- Carries the switchgear of a 400 V transfer switch panel, about 5 kg by estimate, and joins its cable earths. 2,000 a year; dry steel cabinet, 53 °C.
- Coordinates (x right, y up) start at the plate's centre, in mm.
- Cabinet: M8 studs at (±155,±255), seats 14 off the back wall; way in 357 x 542.
- M4, screwed from the front. Contactors: (16,−162.5), (86,−162.5), (46,−47.5), (116,−47.5). Transformers: (−141.5,−88.5), (−166.5,−55.5), repeated at x +40 and +80. Rail: (−151.5,120), (−1.5,120), (123.5,120). Ducts: (−142.5,40), (117.5,40), (−142.5,200), (117.5,200), (160,65), (160,175).
- M5 pillars, screwed from behind: (−94,10), (−94,−47), (−9,10), (−9,−47), (−134,−38), (−134,−155), (−54,−38), (−54,−155), (158,−207.5), (158,−232.5).
- M8, bolted from behind. Insulators: (−154,−115), (−114,−115), (−74,−115), (−34,−115). Earth posts: (−134,−225), (−94,−225), (−54,−225).

The way in sets the outline. At 350 x 540 mm the plate passes with 3.5 mm at each side and 2 mm in height.

It also has to conduct, because the cable earths land on it. I use galvanised sheet: the zinc protects it and still makes contact under nuts and pillars, where paint would insulate.

Nineteen screws go in from the front, and nobody can hold a nut behind a plate that is 14 mm off the wall. Those holes are tapped M4. In 2 mm sheet alone an M4 thread has under three turns, so each hole is drawn 1.7 mm out at the back. That gives 3.7 mm, or five turns. Screws and bolts that come from behind get plain 5.5 and 9 mm holes.

At 2,000 a year a die of this size doesn't pay. A turret press punches the holes, forms the collars and taps them in one clamping.

The part in build123d (millimetres):

```python
"""Mounting plate."""

from build123d import *

CUT = Mode.SUBTRACT
CLEAR_M5 = 5.5
CLEAR_M8 = 9
PLATE_SIZE, PLATE_THICK, PLATE_CORNER, PLATE_COLLAR = (350, 540), 2, 12, 1.7
PLATE_STUDS = (155, 255)
SPARE_HOLES = [(-3, -157, 3), (-7, -160.5, 3), (141, -258, 4.5)]  # x, y and diameter; nothing in this panel uses them
EARTH_AT = (158, -220)
EARTH_FIXINGS = (12.5, -12.5)
EARTH_POST_Y = -225
CONTACTOR_WIDTH = 70
PAIR_AT = (81, -105)
CONTACTOR_X = [PAIR_AT[0] + side * CONTACTOR_WIDTH / 2 for side in (-1, 1)]
FOOT_HOLES = (30, 57.5)
LINK = 3
SPINE_FIRST = 106
SPINE_PITCH = 12
SPINE_Y = [PAIR_AT[1] + SPINE_FIRST - SPINE_PITCH * i for i in range(4)]
LOAD_FIRST, LOAD_PITCH, LOAD_Y = -154, 40, -115
LOAD_X = [LOAD_FIRST + LOAD_PITCH * i for i in range(4)]
BETWEEN_LOADS = [x + LOAD_PITCH / 2 for x in LOAD_X[:3]]
COMB_X = (BETWEEN_LOADS[1], -9)
COMB_Y = (SPINE_Y[0] + SPINE_Y[-1] - LINK) / 2
COMB_SCREWS = 28.5
CT_Y = -72
CT_SCREWS = (12.5, 16.5)
GUARD_PILLAR_Y = (-38, -155)
RAIL_AT = (-14, 120)
RAIL_PITCH = 25
RAIL_SCREWS = [(RAIL_AT[0] + i * RAIL_PITCH, RAIL_AT[1]) for i in (-5.5, 0.5, 5.5)]
DUCT = 25
DUCT_X = -12.5
DUCT_LENGTH = 320
DUCT_Y = (40, 200)
RISER_X = DUCT_X + DUCT_LENGTH / 2 + DUCT / 2
DUCT_FIXING, RISER_FIXING = 130, 55
DUCT_SCREWS = [(DUCT_X + side * DUCT_FIXING, y) for y in DUCT_Y for side in (-1, 1)]
DUCT_SCREWS += [(RISER_X, RAIL_AT[1] + side * RISER_FIXING) for side in (-1, 1)]


def corners(x, y):
    return [(i * x, j * y) for j in (1, -1) for i in (-1, 1)]


def disc(diameter):
    with BuildSketch() as shape:
        Circle(diameter / 2)
    return shape.sketch


def prism(sketch, start, end, at=((0, 0),), draft=0, mode=Mode.ADD, blend=0):
    """Extrudes a sketch from one level to another at each place, narrowing by the draft as it goes; blend rounds its far end."""
    solid = extrude(sketch, abs(end - start), dir=(0, 0, 1), taper=draft, mode=Mode.PRIVATE).solid()
    if blend:
        solid = solid.fillet(blend, solid.edges().group_by(Axis.Z)[-1])
    with Locations(*[(x, y, start) for x, y in at]):
        add(solid if end > start else solid.mirror(Plane.XY), mode=mode)


def tapped_collars(size, sheet, height, at=((0, 0),)):
    """Holes drawn through to the back of a sheet that lies on z = 0."""
    prism(disc(size + sheet), 0, -height, at)
    prism(disc(size), -height, sheet, at, mode=CUT)


FOOT_SCREWS = [spot for x in CONTACTOR_X for spot in ((x - FOOT_HOLES[0], PAIR_AT[1] - FOOT_HOLES[1]), (x, PAIR_AT[1] + FOOT_HOLES[1]))]
CT_SPOTS = [(x - side * CT_SCREWS[0], CT_Y + side * CT_SCREWS[1]) for x in LOAD_X[:3] for side in (-1, 1)]  # beside the copper bar through each transformer, so that a driver reaches them
LOAD_SPOTS = [(x, LOAD_Y) for x in LOAD_X]
GUARD_SPOTS = [(x, y) for y in GUARD_PILLAR_Y for x in BETWEEN_LOADS[::2]]
COMB_SPOTS = [(x, COMB_Y + side * COMB_SCREWS) for x in COMB_X for side in (1, -1)]
EARTH_SPOTS = [(EARTH_AT[0], EARTH_AT[1] + y) for y in EARTH_FIXINGS]
EARTH_POST_SPOTS = [(x, EARTH_POST_Y) for x in BETWEEN_LOADS]
PILLAR_SPOTS = COMB_SPOTS + GUARD_SPOTS + EARTH_SPOTS
PLATE_TAPS = FOOT_SCREWS + CT_SPOTS + RAIL_SCREWS + DUCT_SCREWS

with BuildPart() as plate:
    with BuildSketch() as blank:
        Rectangle(*PLATE_SIZE)
        chamfer(blank.vertices(), PLATE_CORNER)
    extrude(amount=PLATE_THICK)
    prism(disc(CLEAR_M8), 0, PLATE_THICK, corners(*PLATE_STUDS) + LOAD_SPOTS + EARTH_POST_SPOTS, mode=CUT)
    for x, y, diameter in SPARE_HOLES:
        prism(disc(diameter), 0, PLATE_THICK, [(x, y)], mode=CUT)
    tapped_collars(4, PLATE_THICK, PLATE_COLLAR, PLATE_TAPS)
    prism(disc(CLEAR_M5), 0, PLATE_THICK, PILLAR_SPOTS, mode=CUT)

result = plate.part
```
